- Shell of a robot's wrist joint: holds motor and gear, and joins the link beside it.
- Datum: joint axis z, neck axis x, crossing at zero.
- Gear unit: 80 mm across, seated at z = 24.5, twelve M3 screws on a 74 mm circle.
- Joint seal, 81 mm outside, 4 mm wide, at the mouth, z = 58.
- Front bearing 32 × 7 mm from z = 13; lip seal 28 × 4 mm in front of it.
- Stator 50 mm across, from z = −8 to 7, bonded.
- End shield at z = −15, four M3 on a 57 mm circle.
- Neck: takes a 74.94 mm spigot whose end face lies at x = 48, with twelve radial M3 threads 5.8 mm from that face.
- The spigot's last 3.7 mm are a nose 73.88 mm across, with an O-ring of 1.5 mm cord that seals in the neck.
- A 3 mm dowel in the row of those threads, 15° from +z toward +y, stands 2 mm out of the spigot and clocks the link.
- Over the neck's screws, a plastic band in two halves, 84 mm outside and 81.2 mm inside, held by two of the twelve.
- Behind, a moulded cap on a foam gasket; wires pass from neck to cap.
- Barrel at most 110 mm across.
- 50 N m in any direction; splashes.
- 800 a year.

The room round the motor has to open both into the neck and toward the cap. Only a core can shape that, so the shell is A356, gravity die cast round a sand core. 800 a year carry the die.

The barrel is 94 mm across with a 4 mm wall. Inside, a 10.5 mm web takes the twelve gear screws, and from it a sleeve, 64 mm outside and 50 mm inside, reaches back round the stator. Seats for gear, bearing, seals and stator are bored on one axis after casting.

The neck ends in a collar with a 75 mm bore, 3 mm thick, with countersunk holes. With those taken off, 50 N m over about 10,400 mm³ is 5 MPa.

The cap's seam slants at 22°, and a rebate 1.3 mm deep holds the gasket.

The thinnest place is the mouth, where 1.5 mm of wall remains round the joint seal, and under 1 mm at the two nicks that mark the joint's zero. It bears no link load, but the casting must be sound there.

The model, in CadQuery:

```python
"""Wrist housing."""

from math import cos, radians, sin, sqrt, tan
import cadquery as cq

LEAD = 0.5
PITCH = {2: 0.4, 3: 0.5, 4: 0.7, 5: 0.8, 6: 1, 8: 1.25}
CLEAR = {2: 2.4, 3: 3.4, 4: 4.5, 5: 5.5, 6: 6.6, 8: 9}
COUNTERSINK = {3: 6.72, 4: 8.96, 6: 12}
LINK_ANGLES = [a for a in range(0, 360, 30) if a % 180 != 90]  # radial screws under each band
BAND_ANGLES = (90, 270)
DOWEL_ANGLE = 15
DOWEL = (3, 6)
DOWEL_SLOT = 3.1
BEARING_ANGLES = range(15, 360, 30)
LEAD_NOTCH = 9
SEAL_STEP = 0.5
SEAL_CONE = 30
SEAL_CONE_Z = -3.9
SEAL_SUNK = 0.6
ZERO_MARK = (16, 0.6)  # radius and depth of the nicks beside the bands
BALL_WIDTH = 7
SEAL_WIDTH = 4
SLEEVE_THREAD = 8
FOAM, REBATE, REBATE_LIP = 3, 1.3, 1.2  # the cap squeezes the foam by a third


class Small:
    """The robot's last two joints, which share these sizes."""
    ring_r, barrel_r, wall, front, straight, neck = 42, 47, 4, 58, -5, 48
    seam, slope, shift = 28, 22, 0
    band, band_wall = 11, 1.5
    spigot_r, link_screw, screw_row = 37.5, (3, 10), 5.8
    # strain wave unit SHG-17-100-2SO, sold with its own crossed roller bearing
    gear_r, gear_seat, gear_holes_r, gear_screw = 40, 24.5, 37, (3, 25)
    race_r = 32
    web_z, floor_z, seal_r, ball = (14, 20), 13, 14, ("6804", 20, 32)
    motor_r, stack_z, sleeve_r, sleeve_end = 25, (-8, 7), 32, -15
    shield_holes_r, shield_angles = 28.5, (70, 135, 225, 315)


def polar(r, angle, z=0):
    return r * cos(radians(angle)), r * sin(radians(angle)), z


def round_about(r, angles, z, down=False):
    """Places on a circle; their z points out of the face."""
    return [cq.Location(cq.Vector(*polar(r, a, z)), cq.Vector(1, 0, 0), 180 * down) for a in angles]


def about_z(angle):
    return cq.Location(cq.Vector(0, 0, 0), cq.Vector(0, 0, 1), angle)


def radial(r, angles, z):
    """Places on a cylinder; their z points outward."""
    return [about_z(a) * cq.Location(cq.Vector(r, 0, z), cq.Vector(0, 1, 0), 90) for a in angles]


def slanted(drop, slope):
    """A plane that far behind the neck's axis, falling toward the neck."""
    c, s, _ = polar(1, slope)
    return cq.Plane(origin=(0, 0, -drop), xDir=(c, 0, -s), normal=(s, 0, c))


def turned(*points):
    """A solid turned about z from (radius, z) points."""
    return cq.Workplane("XZ").polyline(points).close().revolve(360, (0, 0, 0), (0, 1, 0))


def cut(body, tool, places):
    for place in places:
        body = body.cut(tool.val().moved(place))
    return body


def tapped(size, depth):
    """A blind thread, with its core hole three pitches deeper."""
    core, deep = (size - PITCH[size]) / 2, depth + 3 * PITCH[size]
    return turned((0, 1), (size / 2, 1), (size / 2, -depth), (core, -depth), (core, -deep), (0, -deep - 0.6 * core))


def through(d, depth):
    return turned((0, -depth), (d / 2, -depth), (d / 2, 1), (0, 1))


def countersunk(size, depth):
    r, head = CLEAR[size] / 2, COUNTERSINK[size] / 2
    return turned((0, 0.3), (head + 0.3, 0.3), (r, r - head), (r, -depth), (0, -depth))


def neck_port(j):
    return cq.Location(cq.Plane(origin=(j.neck, 0, 0), xDir=(0, 0, 1), normal=(-1, 0, 0)))


def collar_r(j):
    return j.ring_r - j.band_wall


def slot_end(j):
    return DOWEL[0] / 2 + 0.3 - j.screw_row


def nose_r(j):
    return j.spigot_r - SEAL_STEP


def collar_bore(j):
    """From the mouth: the land under the screws, the cone, and the O-ring's land."""
    end = 1 - j.band
    return [(j.spigot_r + LEAD, end), (j.spigot_r, end + LEAD), (j.spigot_r, SEAL_CONE_Z), (nose_r(j), SEAL_CONE_Z + SEAL_STEP / tan(radians(SEAL_CONE))), (nose_r(j), 0)]


def collar(j):
    return turned(*collar_bore(j), (collar_r(j), 0), (collar_r(j), 1 - j.band))


def drill_collar(body, j, port):
    wall = collar_r(j) - j.spigot_r + 1
    body = cut(body, countersunk(j.link_screw[0], wall), [port * p for p in radial(collar_r(j), [*LINK_ANGLES, *BAND_ANGLES], -j.screw_row)])
    length = j.band - j.screw_row + 1.5
    slot = cq.Workplane("XY", origin=(j.spigot_r - 1, 0, slot_end(j) - length)).box(wall + 1, DOWEL_SLOT, length, centered=(False, True, False))
    return cut(body, slot, [port * about_z(DOWEL_ANGLE)])


def barrel_radius(j, z):
    return j.barrel_r - (j.barrel_r - j.ring_r) * (max(z - j.straight, 0) / (j.front - j.straight)) ** 2


def neck_blend(j, neck_r, count=40):
    """The saddle that flows from the neck's circle down into the barrel."""
    ribs = []
    for k in range(count):
        c, s, _ = polar(1, 360 * k / count - 90)
        reach = ((c / j.barrel_r) ** 4 + (s / (neck_r + 4)) ** 4) ** -0.25
        r = barrel_radius(j, reach * s) - 0.4
        y = 0.998 * reach * c * r / j.barrel_r
        top, foot = cq.Vector(j.neck, neck_r * c, neck_r * s), cq.Vector(sqrt(r * r - y * y), y, reach * s)
        normal, chord = cq.Vector(foot.x, foot.y, 0).normalized(), top - foot
        knee = foot + (chord - normal * chord.dot(normal)) * 0.6
        rib = [top * (1 - t) ** 2 + knee * (2 * t * (1 - t)) + foot * (t * t) for t in (0, 0.25, 0.5, 0.75, 1)]
        ribs.append(rib + [cq.Vector(-5, 0.8 * y, 0.8 * foot.z)])
    rows = [cq.Wire.assembleEdges([cq.Edge.makeSpline(list(row), periodic=True, parameters=[float(k) for k in range(count + 1)])]) for row in zip(*ribs)]
    saddle = cq.Solid.makeLoft(rows[:-1]).Faces()
    root = cq.Solid.makeLoft(rows[-2:], True).Faces()
    return cq.Solid.makeSolid(cq.Shell.makeShell([cq.Face.makeFromWires(rows[0]), *saddle, *root, cq.Face.makeFromWires(rows[-1])]))


def housing_skin(j, mate):
    back = -2 * j.barrel_r
    skin = (
        cq.Workplane("XZ")
        .moveTo(-j.ring_r, j.front)
        .lineTo(0, j.front)
        .lineTo(0, back)
        .lineTo(-j.barrel_r, back)
        .lineTo(-j.barrel_r, j.straight)
        .tangentArcPoint((-j.ring_r, j.front), relative=False)
        .close()
        .revolve(360, (0, 0, 0), (0, 1, 0))
        .union(neck_blend(j, mate.ring_r))
        .cut(cq.Workplane(slanted(j.seam, j.slope)).rect(400, 400).extrude(-200))
    )
    wheel, deep = ZERO_MARK
    mark = turned((0, -1.5), (wheel - 2, -1.5), (wheel, -0.1), (wheel, 0.1), (wheel - 2, 1.5), (0, 1.5))
    marks = [
        cq.Location(cq.Vector(x, side * (r + wheel - deep), z), cq.Vector(0, 1, 0), turn)
        for x, r, z, turn in ((0, j.ring_r, j.front, 90), (j.neck, mate.ring_r, 0, 0))
        for side in (-1, 1)
    ]
    return cut(skin, mark, marks)


def housing_room(j, mate):
    """The cored room round the motor sleeve and out through the neck."""
    inner, web, back, mouth = j.barrel_r - j.wall, j.web_z[0] + j.shift, -j.seam - j.barrel_r, mate.spigot_r - 3
    annulus = (
        turned((0, back), (inner, back), (inner, web), (j.sleeve_r, web), (j.sleeve_r, j.sleeve_end + j.shift), (0, j.sleeve_end + j.shift))
        .faces(">Z").edges().fillet(1.5)
    )
    deep = min(mouth - 1, inner - 7)
    passage = turned((0, -mate.band), (mouth, -mate.band), (mouth, 3), (deep, j.neck - 8), (0, j.neck - 8))
    core = turned((0, back), (inner - 3, back), (inner - 3, web), (j.gear_r + 4, web), (j.gear_r + 4, j.front), (0, j.front))
    return (
        cq.Workplane(obj=passage.val().moved(neck_port(j)))
        .cut(core.rotate((0, 0, 0), (0, 0, 1), 180))
        .union(annulus.rotate((0, 0, 0), (0, 0, 1), 180))
    )


def housing_bore(j):
    """From the mouth to the end shield: joint seal, gear seat, lip seal, front bearing and stator seat."""
    mouth, ball_r, seat, seal_r = j.front - j.shift, j.ball[2] / 2, j.gear_seat, j.gear_r + SEAL_STEP
    ledge = mouth - SEAL_SUNK - SEAL_WIDTH
    return [(seal_r + LEAD, mouth), (seal_r, mouth - LEAD), (seal_r, ledge), (j.gear_r, ledge), (j.gear_r, seat), (j.race_r + 1, seat), (j.race_r - 2, j.web_z[1]),
            (ball_r + 8, j.web_z[1]), (ball_r + 4, seat), (j.seal_r + LEAD, seat), (j.seal_r, seat - LEAD), (j.seal_r, j.floor_z + BALL_WIDTH),
            (ball_r, j.floor_z + BALL_WIDTH), (ball_r, j.floor_z + LEAD), (ball_r + LEAD, j.floor_z), (j.motor_r - 1, j.floor_z),
            (j.motor_r - 1, j.stack_z[1]), (j.motor_r, j.stack_z[1]), (j.motor_r, j.sleeve_end + LEAD), (j.motor_r + LEAD, j.sleeve_end)]


def seam_axes(j, inset):
    r = j.barrel_r - inset
    return r / cos(radians(j.slope)), r


def rebate_floor(j):
    seam = slanted(j.seam, j.slope)
    origin = seam.toWorldCoords((-REBATE / 2 * tan(radians(j.slope)), 0, REBATE))
    return cq.Plane(origin=origin, xDir=seam.xDir, normal=seam.zDir)


j = Small
mate = Small

bore = housing_bore(j)
part = housing_skin(j, mate).cut(housing_room(j, mate))
part = part.cut(turned((0, bore[0][1]), *bore, (0, bore[-1][1])).translate((0, 0, j.shift)))
part = part.union(collar(mate).val().moved(neck_port(j)))
part = drill_collar(part, mate, neck_port(j))
part = cut(part, through(j.gear_screw[0], j.gear_seat - j.web_z[0] + 1), round_about(j.gear_holes_r, BEARING_ANGLES, j.gear_seat + j.shift))
part = cut(part, tapped(3, SLEEVE_THREAD), round_about(j.shield_holes_r, j.shield_angles, j.sleeve_end + j.shift, down=True))

# where the leads leave
part = part.cut(
    cq.Workplane("XY", origin=(1 - j.shield_holes_r, 0, j.stack_z[0] + j.shift - 10))
    .box(12, LEAD_NOTCH, 10, centered=(True, True, False))
)
part = part.cut(
    cq.Workplane(rebate_floor(j))
    .ellipse(*seam_axes(j, REBATE_LIP))
    .ellipse(*seam_axes(j, 2 * j.wall))
    .extrude(-FOAM)
)

result = part
```
